The left side of a press station's guard is an opening 720 mm wide and 1,020 mm high in a frame of slotted bars. It needs a clear infill that keeps hands out and does not splinter if a tool or casting hits it; 12 a year. The slots are 8.2 mm wide and 12.2 mm deep on all four sides, and a rubber glazing strip for 5 mm sheet lines them, with a floor 2.2 mm thick. The infill slides down from above before the top bar is fitted. At the upper corners the slots do not meet: solid frame begins right at the opening's edge.

Polycarbonate bends under a blow where acrylic would break, and it stays clear enough to watch the work. The glazing strip asks for 5 mm sheet.

The pane is 740 x 1,040 mm. It enters each slot by 10 mm and stands on the strip's 2.2 mm floor, which together fill the slot's depth. If it squeezes the strip flat on one side, the other edge is still held by almost 8 mm.

Square corners would run into the frame at the top, so all four are cut off at 45 degrees, 25.4 mm along each edge. This leaves a triangle with 5.4 mm sides open at each corner of the frame, which the strip covers but for the last 1 mm. With all corners alike, the pane fits either way up.

It is routed from sheet in one pass and needs no holes.

The model, in CadQuery:

```python
"""Left pane."""

import cadquery as cq

BASE_D = 800
PROFILE = 40
GUARD_H = 1100
PANE_T, PANE_BITE, GASKET_BITE = 5, 10, 12.2
UPRIGHT_L = GUARD_H - PROFILE
SIDE_L = BASE_D - 2 * PROFILE
SIDE_OPENING = (SIDE_L, UPRIGHT_L - PROFILE)

opening = SIDE_OPENING

# Corners are cut back to clear the butt joints of the frame.
sheet = (
    cq.Workplane("XY")
    .box(opening[0] + 2 * PANE_BITE, opening[1] + 2 * PANE_BITE, PANE_T)
    .edges("|Z")
    .chamfer(2 * GASKET_BITE + 1)
)

result = sheet
```
